- Two of these hold the rear of a drone's body up to the rotor cage above it.
- Each stands on a welded aluminium cross beam, 30 mm wide on top, over its centreline.
- The cage's underside lies 95 mm above the beam.
- An M10 bolt comes down through the cage and reaches 25 mm below its underside. It's undone for major service.
- Load on each: 1.6 kN of pull when the payload snatches, and 212 N sideways at the top when it swings.
- A fairing keeps off most rain.
- Need: 120 a year.

A plain post does this job: 25 mm round bar of 6061-T6, sawn to 95 mm and welded to the beam. On a 30 mm beam the bar leaves 2.5 mm each side for the weld.

The sideways load governs. At the foot it bends the post with 212 × 95 = 20 N m, which is 13 MPa in solid 25 mm bar, far below what welded 6061 bears. The pull adds only 4 MPa, even beside the hole.

The top is tapped M10 for 30 mm, so the bolt's 25 mm can't bottom. That engagement is 2.5 diameters, which suits a thread in aluminium that will be opened again. The tapping drill runs on to 36 mm to give the tap room. Below that the bar stays solid, where bending is greatest.

The part in build123d (millimetres):

```python
"""Rear mount. Tapped M10 for the cage. It lies along X here: its foot is at x = 0, its tapped top at x = 95."""

from collections import namedtuple
from math import radians, tan
from build123d import *

Stock = namedtuple("Stock", "type w h wall", defaults=[0])  # box, tube, rect or round; w is the diameter of round stock
Cut = namedtuple("Cut", "stock length start end", defaults=[(0, 0), (0, 0)])  # each end: (mitre, bevel)
LOWER_Z = 995
REAR_TIE_TOP = 900
REAR_MOUNT, REAR_MOUNT_THREAD, REAR_MOUNT_DRILLED = Cut(Stock("round", 25, 25), LOWER_Z - REAR_TIE_TOP), 30, 36


def sawn(cut):
    """A length of stock along X from 0, with its ends mitred."""
    stock, over = cut.stock, cut.stock.w + cut.stock.h
    with BuildPart() as bar:
        with BuildSketch(Plane.YZ.offset(-over)):
            if stock.type in ("box", "rect"):
                Rectangle(stock.w, stock.h)
            else:
                Circle(stock.w / 2)
            if stock.wall:
                offset(amount=-stock.wall, mode=Mode.SUBTRACT)
        extrude(amount=cut.length + 2 * over)
        for x, (mitre, bevel), keep in ((0, cut.start, Keep.TOP), (cut.length, cut.end, Keep.BOTTOM)):
            split(bisect_by=Plane((x, 0, 0), z_dir=(1, -tan(radians(mitre)), -tan(radians(bevel)))), keep=keep)
    return bar.part


with BuildPart() as mount:
    add(sawn(REAR_MOUNT))
    with Locations(Plane.YZ.offset(REAR_MOUNT.length)):
        Hole(10 / 2, REAR_MOUNT_THREAD)
        Hole(8.5 / 2, REAR_MOUNT_DRILLED)

result = mount.part
```
